Six of these per saw, 360 a year. It is the hard stop at the end of a slide's travel, and holds a rubber buffer that the slide runs into.

Datum is the buffer's seat face, on the way's surface. The buffer is 40 in diameter, with an M8 stud 23 long, centred 26 above the way. Two M10 threads in the way, 25 deep, lie 40 and 66 behind the seat face, in line with the buffer. A cloth cover passes 50 above the way, and a cover case stands 85 behind the seat face. Sideways you have 28 on one side of the buffer's axis, up to a rack, and 22 on the other, up to the slide's carriage, which runs past the seat face on its rail at the end of travel.

If a switch fails, the drive can push with 11.5 kN at the buffer's height. Expect water and grit.

A plain block does this: S235 bar, 40 wide and 45 high, sawn 80 long, drilled, tapped, counterbored and painted. It clears the cloth by 5, the case by 5, the rack by 8 and the passing carriage by 2, and its width matches the buffer. The play in the 11 mm screw holes lets the front swing about 2 sideways, so the block must be set parallel to the rail before its screws are tightened.

The push acts 26 up and tries to tip the block about its rear edge: 11.5 kN x 26 = 299 N m. The front screw, 40 from that edge, takes most of it, about 6.7 kN, which an M10 carries easily. Clamping friction may not hold the whole push. The shanks then share it, 5.75 kN each or 110 MPa.

The screw heads are sunk 12 in 18 mm counterbores, so nothing stands up under the cloth. That leaves 33 under the head, and a 50 mm screw reaches 17 into the way.

The buffer's M8 thread is 27 deep for its 23 mm stud and ends 7.5 short of the first screw's hole.

CAD program (FreeCAD, mm):

```python
"""End stop."""

import FreeCAD as App
import Part
from FreeCAD import Vector

CLEARANCE = {4: 4.5, 6: 6.6, 8: 9, 10: 11, 12: 13.5, 16: 17.5, 20: 22}  # ISO 273, medium
STOP_W = 40
STOP_L = 80
STOP_H = 45
STOP_SINK = 12
STOP_SINK_D = 18
STOP_SCREWS = [Vector(0, y, 0) for y in (40, 66)]
BUFFER_Z = 26

stop = Part.makeBox(STOP_W, STOP_L, STOP_H, Vector(-STOP_W / 2, 0, 0))
for p in STOP_SCREWS:
    stop = stop.cut(Part.makeCylinder(CLEARANCE[10] / 2, STOP_H, p))
    stop = stop.cut(Part.makeCylinder(STOP_SINK_D / 2, STOP_SINK, p + Vector(0, 0, STOP_H - STOP_SINK)))
stop = stop.cut(Part.makeCylinder(8 / 2, 27, Vector(0, 0, BUFFER_Z), Vector(0, 1, 0)))

result = stop
Part.show(result)
```
